Grit must not get under the clear blister that covers a small camera in a drone's chin. The seal between blister and chin is the part to design.

- The chin has a flat face with a groove 0.7 mm deep. The groove is a rounded rectangle: 43.3 x 37.7 mm outside, 38.7 x 33.1 mm inside, with corners of R5.15 and R2.85.
- The blister's flange is formed from 0.8 mm polycarbonate and lies flat on the chin's face.
- Four small screws hold the flange, 23.6 mm to either side of the groove's centre and 14.8 mm before and 15.2 mm behind it. They pull it down until it touches the chin.
- The blister comes off whenever the camera is serviced, and the seal must work again afterwards.
- Outdoor use, with dust and an occasional splash.
- One per drone, 100 a year.

The flange is thin and held only at its corners, so a hard seal would bow it between the screws and leak there. I use soft closed-cell foam, which seals at little force and takes up no water.

The sheet is 1 mm thick. When the flange meets the chin, the foam is pressed to the groove's 0.7 mm, a squeeze of 30 per cent. That is enough to follow small unevenness, and mild enough for the foam to recover when the blister is taken off.

The ring is 2 mm wide in a 2.3 mm groove: 43 x 37.4 mm outside and 39 x 33.4 mm inside. The 0.15 mm on each side lets it be laid in easily and gives the squeezed foam room to spread. It passes inside the four screws, so it needs no holes and has no joint. A laser cuts it from sheet in one piece, with rounded corners that follow the groove.

CAD program (CadQuery, mm):

```python
"""Blister gasket. The groove's centre is at y = -5.8, with y pointing forward; z = 0 is the groove's floor."""

import cadquery as cq

BLISTER_R = 10.5
BLISTER_W = 19.5
BLISTER_TAIL = (-22.5, 6)
BLISTER_ROUND = 3
BLISTER_T = 0.8
GASKET_W = 2
GASKET_T = 1


def rounded_plate(grow):
    """A plate with the outline of the blister's foot, grown on every side."""
    front, rear = BLISTER_R + BLISTER_T / 2, BLISTER_TAIL[0]
    return (
        cq.Workplane("XY", origin=(0, (front + rear) / 2, 0))
        .rect(2 * (BLISTER_W + grow), front - rear + 2 * grow)
        .extrude(GASKET_T)
        .edges("|Z")
        .fillet(BLISTER_ROUND + grow)
    )


# A ring just outside the blister's foot.
gasket = rounded_plate(GASKET_W).cut(rounded_plate(0))

result = gasket
```
